Inside each spindle's brake, two fixed plates must be held apart at their rims so that a disc can turn between them. Design the piece that separates them.

The disc is 0.61 thick and 109 across. The brake has four equal running gaps, two of them beside this disc. The piston has 0.6 of travel to shut all four.

From the spindle's axis: the housing pocket is 146 across. The plates have flexing slots out to 123.5, which must stay free to move. Ten M6 screws pass through the rims on a 133 circle, at 30° steps with none at top or bottom. An oil tube, 7.97 across, passes at the top, at radius 67.

The piece stands still in oil under the screws' pressure. When the brake slips, the rear plate can pass up to 122 N m into it. Each table takes four, and 40 tables are built a year.

Thickness is what matters here. The piston's 0.6 divided by four gaps gives 0.15 each, so the shim is 0.61 + 2 x 0.15 = 0.91. A thicker one would need more travel; a thinner one would bring the disc closer to rubbing.

It is laser-cut from hardened spring-steel strip, whose even thickness sets the gap without grinding. Its edges are brushed by hand, since a burr would widen the gap.

- **Bore:** 124, just outside the plates' slots at 123.5. It supports the rims as far in as it can without touching the moving part.
- **Outside:** 145.6, which drops into the 146 pocket.
- **Screw holes:** ten of 6.6. They leave 1.2 of steel toward the bore.
- **Tube hole:** 8.2 at the top. With the single tube, the shim goes in with its screw holes in line.

The model, in build123d:

```python
"""Rim shim. Between the two clamp plates. z runs along the spindle's axis, and y points to the top."""

from build123d import *

ABOVE, BELOW = (Align.CENTER, Align.CENTER, Align.MIN), (Align.CENTER, Align.CENTER, Align.MAX)
M4 = (4, 0.7)
M5 = (5, 0.8)
M6 = (6, 1)
M8 = (8, 1.25)
CLEAR = {M4: 4.5, M5: 5.5, M6: 6.6, M8: 9}
RECESS_PLAY = 0.4  # of the shim in the housing pocket, on the diameter
REAR_D = 146
REAR_PCD = 133
SHIM_T = 0.91
PACK_D = REAR_D - RECESS_PLAY
PACK_FREE_D = 124
FEED_R = 67
TUBE_D = 8
TUBE_PLAY = 0.2


def round_about(diameter, angles, z=0):
    """Places on a bolt circle."""
    return [Rot(0, 0, a) * Pos(diameter / 2, 0, z) for a in angles]


def spaced(count, start=0):
    return [start + 360 * k / count for k in range(count)]


REAR_ANGLES = [a for a in spaced(12) if a % 180 != 90]  # none at the top, where the oil tube passes, and none at the bottom


def drill(places, diameter, depth):
    with Locations(*places):
        Cylinder(diameter / 2, depth, align=BELOW, mode=Mode.SUBTRACT)


def rim_holes(thickness):
    """For the rear screws and the feed tube, in each piece that they pass."""
    return [(round_about(REAR_PCD, REAR_ANGLES, thickness), CLEAR[M6], thickness), ([Pos(0, FEED_R, thickness)], TUBE_D + TUBE_PLAY, thickness)]


bore = PACK_FREE_D
outside = PACK_D
thickness = SHIM_T
rows = rim_holes(SHIM_T)

with BuildPart() as ring:
    Cylinder(outside / 2, thickness, align=ABOVE)
    Hole(bore / 2)
    for holes in rows:
        drill(*holes)

result = ring.part
```
